- Front half of a floor robot's rim: takes knocks and passes them to two levers.
- Datum: upright axis of the front half round, z from the floor.
- Moves 3 mm rearward and swings 0.55 degrees. The rear shell starts 5 mm behind the axis.
- Inside its top edge: a deck of radius 163 mm at z = 76, and a disc of radius 160 up to z = 81.3, both centred 1.5 mm behind the axis.
- Inside its foot: the chassis floor, radius 163, z = 24 to 26.5, with the same centre as the deck.
- Sensor window: 2 mm thick, 25 mm high about z = 50.5, 77.5 degrees to each side plus round ends, outside radius 172.5.
- Lower strip: meets it at z = 20.6, with ST2.2 screws on radius 167.8 at 0, ±29, ±56 and ±84 degrees.
- Soft strip outside, z = 21 to 31.5, out to radius 175.
- Lever noses touch inside at radius 169.5, z = 28 to 35.
- Knocks: 3.1 kg at 0.3 m/s. 300,000 a year.

Each knock brings ½ × 3.1 × 0.3² = 0.14 J, many times a day, onto a long thin arc with a large window in it. I choose PC-ABS for toughness and mould it, pulled forward.

The wall is 3 mm, from radius 169.5 to 172.5. The window drops into a seat 2 mm deep and is glued to a ledge about 1.8 mm wide, so its face lies flush.

At the bottom the wall turns inward into a foot that reaches radius 165.2. It stiffens the open arc and gives the seven screws almost 5 mm of thread. A slide from below forms the foot and its holes.

Outside, the foot flares to 174.2 mm and has a shallow bed for the soft strip, which therefore touches furniture first. The top edge curves in to 163.4 mm, above the deck's level, and covers most of the gap round the deck; seen from above, 1.9 mm stays open in front and 0.4 mm at the flanks. After 3 mm of travel it still clears the disc.

The part in OpenSCAD (millimetres):

```openscad
// Bumper. The origin is on the floor, 1.5 mm behind the axis of the front half round; the front is -y, the robot's left is +x.

$fn = 96;
ROUND_FN = 360;  // for the large half rounds
eps = 0.01;

SMALL_PILOT = 1.75;
SIDES = [1, -1];  // left, right
HALF_GAP = 1.5;
FRONT = [0, -HALF_GAP, 0];
BUMPER_FOOT = 20.6;
BUMPER_IN = 169.5;
BUMPER_OUT = 172.5;
WINDOW_IN = 170.5;
WINDOW_Z = 50.5;
WINDOW_H = 25.0;
WINDOW_ARC = 77.5;
STRIP_SCREW_R = 167.8;
STRIP_SCREW_ANGLES = [-84, -56, -29, 0, 29, 56, 84];


function unit(v) = v / norm(v);
function xy(c) = [c[0], c[1]];

// The points of an arc of radius r that rounds the corner p between a and b.
function rounded(a, p, b, r) =
    let (
        u = unit(a - p),
        v = unit(b - p),
        angle = acos(u * v),
        centre = p + unit(u + v) * r / sin(angle / 2),
        first = p + u * r / tan(angle / 2) - centre,
        start = atan2(first[1], first[0]),
        turn = (u[0] * v[1] - u[1] * v[0] < 0 ? 1 : -1) * (180 - angle),
        steps = max(3, ceil(abs(turn) * $fn / 360))
    )
    [for (i = [0 : steps]) centre + r * [cos(start + turn * i / steps), sin(start + turn * i / steps)]];

// The points of a polygon; a third number rounds that corner.
function outline(corners) =
    let (n = len(corners))
    [for (i = [0 : n - 1])
        let (c = corners[i])
        each len(c) == 3
            ? rounded(xy(corners[(i + n - 1) % n]), xy(c), xy(corners[(i + 1) % n]), c[2])
            : [c]];


// A section in y and z, run from x0 to x1.
module across(x0, x1) {
    translate([x0, 0, 0])
        rotate([90, 0, 90])
            linear_extrude(height = x1 - x0)
                children();
}

// A profile in radius and height, revolved about the upright axis of the front half round.
module spun(start, arc) {
    translate(FRONT)
        rotate([0, 0, start])
            rotate_extrude(angle = arc, $fn = ROUND_FN)
                children();
}

// The front half round.
module half_turn() {
    spun(180, 180) children();
}

// The window with its round ends, as a body between two radii; it widens outward.
module window_shape(grow, r0, r1, flare = 7) {
    half0 = WINDOW_H / 2 + grow + (r0 - BUMPER_OUT) * sin(flare);
    half1 = WINDOW_H / 2 + grow + (r1 - BUMPER_OUT) * sin(flare);

    spun(270 - WINDOW_ARC, 2 * WINDOW_ARC)
        polygon([
            [r0, WINDOW_Z - half0], [r1, WINDOW_Z - half1],
            [r1, WINDOW_Z + half1], [r0, WINDOW_Z + half0]
        ]);
    for (side = SIDES)
        translate(FRONT + [0, 0, WINDOW_Z])
            rotate([0, 0, 270 + side * WINDOW_ARC])
                rotate([0, 90, 0])
                    translate([0, 0, r0])
                        cylinder(h = r1 - r0, r1 = half0, r2 = half1);
}

// The room that the rubbing strip takes; its ends slant, and are rounded at the top.
module rubbing_bed(grow) {
    intersection() {
        half_turn()
            polygon([
                [173.2, BUMPER_FOOT + 0.9 - grow], [177, BUMPER_FOOT + 0.3 - grow],
                [177, 31.6 + grow], [173.2, 31 + grow]
            ]);
        across(-200, 200)
            polygon(outline([
                [-200, 15], [-25 + grow, 15],
                [-30 + grow, 31.8 + grow, 5], [-200, 31.8 + grow]
            ]));
    }
}


profile = outline([
    [165.2, BUMPER_FOOT], [173.7, BUMPER_FOOT], [174.2, 31.8],
    [BUMPER_OUT, 36.5, 4], [BUMPER_OUT, 69, 22],
    [167.8, 80, 2], [163.6, 80.7, 0.4], [163.4, 78.6], [165.8, 78],
    [BUMPER_IN, 68.5, 19], [BUMPER_IN, 25.7], [165.2, 25.1]
]);

difference() {
    half_turn() polygon(profile);

    rubbing_bed(0.05);

    intersection() {
        window_shape(0, 168, 176);
        half_turn() translate([WINDOW_IN, 30]) square([178 - WINDOW_IN, 40]);
    }
    window_shape(-1.8, 168, 174);  // the window is glued on the ledge that stays

    // Round holes without draft, here for the screws.
    for (a = STRIP_SCREW_ANGLES)
        translate(FRONT)
            rotate([0, 0, a - 90])
                translate([STRIP_SCREW_R, 0, BUMPER_FOOT - eps])
                    cylinder(h = 6 + eps, d = SMALL_PILOT);
}
```
